Design the pivot on which a register's thumb lever turns. It also keeps a disc spring squeezed, so that friction holds the lever where it is left.

- Support: a 1.2 mm steel boss with a 4.1 mm hole and a flat top 9 mm across. The hollow behind it is 1.1 mm deep and 9 mm across at its floor; blades turn just past it, so nothing may stand out of it.
- Lever: 1.5 mm thick, hole 6.2 mm, lying on the boss.
- Spring: 12.5 x 6.2 x 0.35 mm, on the lever with its bore side outwards. It must be held at a height of 0.55 mm, where it presses with about 135 N.
- Side load up to 160 N from the lever.
- The duct's wall can be 4.8 mm from the top of the boss.
- 300,000 a year; occasional condensation.

The spring's force depends on one length, so I let a solid shoulder set it. The shoulder is 6 mm across and 1.5 + 0.55 = 2.05 mm long, and it bottoms on the boss when the rivet is set. Lever and spring turn on it with 0.2 mm of play.

The head is 9 mm across and 1 mm thick, which covers the rim of the spring's 6.2 mm bore by 1.4 mm all round. Its top is 3.05 mm above the boss, 1.75 mm short of the nearest duct wall.

Below the shoulder is a 4 mm tail, hollow at its end. A hollow tail rolls over at a lower force than a solid one, so the shoulder keeps its length. The rolled end is 6 mm across and 0.8 mm high and stays inside the boss's hollow. A side load of 160 N shears the tail at 13 MPa. The rivet is cold headed from C10C wire and zinc plated.

The part in CadQuery (millimetres):

```python
"""Pivot rivet."""

import cadquery as cq

PLATE_T = 1.2
PIVOT_D, PIVOT_TAIL, PIVOT_HEAD, HEAD_H, HEAD_R = 6, 4, 9, 1, 0.3
BORE, ROLL_D, ROLL_H, ROLL_R = 0.7, 1.5, 0.2, 0.1  # the hollow tails and their rolled ends, in tail diameters
SPRING_GAP = 0.55  # between lever and rivet head: the spring presses with about 135 N, which holds the setting
LEVER_T = 1.5
PIVOT_GRIP = LEVER_T + SPRING_GAP


def make_rivet(tail, sheet):
    """A semi-tubular rivet as set; its sheet lies under z = 0, and the hollow tail is rolled over behind it."""
    bore, roll, end, r = BORE * tail / 2, ROLL_D * tail / 2, -sheet - ROLL_H * tail, ROLL_R * tail
    return (
        cq.Workplane("XZ")
        .moveTo(0, -sheet / 2)
        .lineTo(bore, -sheet / 2)
        .lineTo(bore, end + r)
        .tangentArcPoint((r, -r))
        .lineTo(roll - r, end)
        .tangentArcPoint((r, r))
        .lineTo(roll, -sheet)
        .lineTo(tail / 2, -sheet)
        .lineTo(tail / 2, 0)
        .lineTo(PIVOT_D / 2, 0)
        .lineTo(PIVOT_D / 2, PIVOT_GRIP)
        .lineTo(PIVOT_HEAD / 2, PIVOT_GRIP)
        .lineTo(PIVOT_HEAD / 2, PIVOT_GRIP + HEAD_H - HEAD_R)
        .tangentArcPoint((-HEAD_R, HEAD_R))
        .lineTo(0, PIVOT_GRIP + HEAD_H)
        .close()
        .revolve(360, (0, 0, 0), (0, 1, 0))
    )


result = make_rivet(PIVOT_TAIL, PLATE_T)
```
